- Carries a robot hand's wrist on top of its forearm.
- Datum: forearm axis, z = 0 on the end of the neck collar. The collar is 32 mm outside and 12 mm deep, with radial 2.9 mm screws at z = −5.5 (−120° from +X) and z = −3.2 (132° and −48°).
- The wrist turns ±60° about a Y axis at z = 11. Its bearings' inner rings end at y = ±16.2, and its discs sweep a 7.3 mm radius. Its plate, which reaches out to y = ±17.5, comes within 8 mm of that axis. An M4 screw on each side clamps a steel spacer, 6 mm outside and 4.3 mm long, against the ring.
- Two 0.8 mm cords rise at (±6.9, 13.9) and pull up to 167 N with the servo at its limit. Their sheaths come up through 3 mm ways in the collar's wall, and their 3 mm caps end here.
- 22 lines, up to 1.2 mm thick, pass with their centres within x ±2.25, y ±6, and two 1.6 mm sheaths at (−3.4, ±7.7); these bend no tighter than 8 mm.
- The cover leaves a radius of 22.6 mm, and a 12.6 mm hole at the −120° screw. Its oval pads, 13.4 mm wide and 11.2 mm high, bear 18 mm from the axis at the other two.
- 20 a year.

The wrist's discs come down to z = 3.7, so the deck under them can be 3.5 mm thick. I print deck, lugs and socket as one piece of PA12. The lugs are then reamed in line, because both bearings share one axis.

Each lug is 4 mm thick. Its spacer is pressed into a 5.95 mm bore and stands 0.3 mm proud inside, so it touches the inner ring and the lug does not.

The cord sheaths' caps stop in 3 mm holes that end 1.5 mm below the deck's top. At 167 N the shear round a cap is 167 / (π × 3 × 1.5) = 12 MPa.

The middle window is 9.8 × 18.6 mm with edges rounded to 1 mm, since sheaths rub there as the wrist bends. It reaches further to −X, where the two outer sheaths pass.

Below, a 32.2 mm socket slips over the collar. A boss carries one screw out through the cover, and the cover's pads bear on two flats.

CAD program (build123d, mm):

```python
"""Wrist yoke. The brief's z = 0, the end of the collar, is z = 176 here."""

import math
from build123d import *

PRESS = 0.05
LARGE_CLEAR = 3.2
LARGE_SPOT = 6
WRIST_CORD_HOLE = 1.2
LARGE_CAP_HOLE = 3
WRIST_Z = 187
LUG_R = 7.4
LUG_Y = (16.5, 20.5)
LUG_FOOT = 9.5
AXLE_SPACER_D = 6
BEND_CAM_R = 6.9
BEND_CAM_Y = 13.9
DECK_WINDOW, WINDOW_EDGE = ((-6.6, 3.2), 18.6), 1  # its ends in x, its width, and its edges' radius: the sheaths at x = -3.4 keep their 8 mm radius through the whole bend
FRAME_TURN = 42
POCKET_Z = 172.8
POCKET_SIZE = (5.3, 4.2)
POCKET_BACK = 18
BOSS_ANGLE, BOSS_Z, BOSS_D, BOSS_FACE, BOSS_SEAT = -120, 170.5, 12, 26.5, 26.1
YOKE_R = 22.4
DECK_Z = (176, 179.5)
SOCKET_R = 18.3
COLLAR_R = 16
COLLAR_BORE = 14
COLLAR_LOW = 164
DECK_STOP = DECK_Z[1] - 1.5
LOW = (Align.CENTER, Align.CENTER, Align.MIN)
CUT = Mode.SUBTRACT
FAR = 60


def point(frame, *xyz):
    return (frame * Pos(*xyz)).position


def way(frame, *xyz):
    return (point(frame, *xyz) - frame.position).normalized()


def facing(at, direction):
    """A place whose Z axis points along direction."""
    return Location(Plane(at, z_dir=direction))


def placed(frame, plane):
    return Plane(frame * plane.location)


def boss(start, end, diameter, mode=Mode.ADD):
    along = Vector(end) - Vector(start)
    with Locations(facing(start, along)):
        Cylinder(diameter / 2, along.length, align=LOW, mode=mode)


def hole(start, end, diameter):
    boss(start, end, diameter, CUT)


def seat(mouth, end, diameter, lead_in=0.3):
    """A bore with a lead-in chamfer at its mouth."""
    hole(mouth, end, diameter)
    with Locations(facing(mouth, Vector(end) - Vector(mouth))):
        Cone(diameter / 2 + lead_in, diameter / 2, lead_in, align=LOW, mode=CUT)


FRAME = Rot(0, 0, FRAME_TURN)
BOSS = Rot(0, 0, BOSS_ANGLE) * Pos(0, 0, BOSS_Z)

window_x, window_w = DECK_WINDOW
with BuildPart() as part:
    for side in (-1, 1):
        with BuildSketch(Plane.XZ.offset(side * LUG_Y[0])):
            with Locations((0, WRIST_Z)):
                Circle(LUG_R)
            Polygon((-LUG_FOOT, DECK_Z[1]), (LUG_FOOT, DECK_Z[1]), (LUG_R - 0.4, WRIST_Z - 2), (0.4 - LUG_R, WRIST_Z - 2), align=None)
        extrude(amount=side * (LUG_Y[1] - LUG_Y[0]))
    boss((0, 0, 0), (0, 0, WRIST_Z + 10), 2 * YOKE_R, Mode.INTERSECT)
    boss((0, 0, DECK_Z[0]), (0, 0, DECK_Z[1]), 2 * YOKE_R)
    boss((0, 0, COLLAR_LOW + 2), (0, 0, DECK_Z[0]), 2 * SOCKET_R)
    with Locations(BOSS * Pos(COLLAR_R - 2, 0, 0) * Rot(0, 90, 0)):
        Cylinder(BOSS_D / 2, BOSS_FACE - COLLAR_R + 2, align=LOW)
    chamfer(part.faces().sort_by(Axis((0, 0, 0), way(BOSS, 1, 0, 0)))[-1].edges(), 1)
    seat((0, 0, COLLAR_LOW + 2), (0, 0, DECK_Z[0]), 2 * COLLAR_R + 0.2, 0.5)
    hole((0, 0, 0), (0, 0, COLLAR_LOW + 2), 2 * COLLAR_R + 1.2)
    hole(BOSS.position, point(BOSS, FAR, 0, 0), LARGE_CLEAR)
    hole(point(BOSS, BOSS_SEAT, 0, 0), point(BOSS, FAR, 0, 0), LARGE_SPOT)
    for side in (-1, 1):
        seat((0, side * LUG_Y[1], WRIST_Z), (0, 0, WRIST_Z), AXLE_SPACER_D - PRESS)
        with BuildSketch(placed(FRAME, Plane.XZ).offset(side * POCKET_BACK)):  # the cover's pads bear here
            with Locations((0, POCKET_Z)):
                Ellipse(POCKET_SIZE[0] + 1.6, POCKET_SIZE[1] + 1.6)
        extrude(amount=side * 5, mode=CUT)
        hole((side * BEND_CAM_R, BEND_CAM_Y, 0), (side * BEND_CAM_R, BEND_CAM_Y, DECK_STOP), LARGE_CAP_HOLE)
        hole((side * BEND_CAM_R, BEND_CAM_Y, 0), (side * BEND_CAM_R, BEND_CAM_Y, DECK_Z[1]), WRIST_CORD_HOLE)
    hole(point(FRAME, 0, -FAR, POCKET_Z), point(FRAME, 0, FAR, POCKET_Z), LARGE_CLEAR)
    with BuildSketch(Plane.XY.offset(DECK_Z[0])):
        with Locations((sum(window_x) / 2, 0)):
            RectangleRounded(window_x[1] - window_x[0], window_w, 1.5)
    extrude(amount=DECK_Z[1] - DECK_Z[0], mode=CUT)
    fillet(part.edges().filter_by(Plane.XY).filter_by(lambda e: math.hypot(e.center().X, e.center().Y) < COLLAR_BORE - 2), WINDOW_EDGE)

result = part.part
```
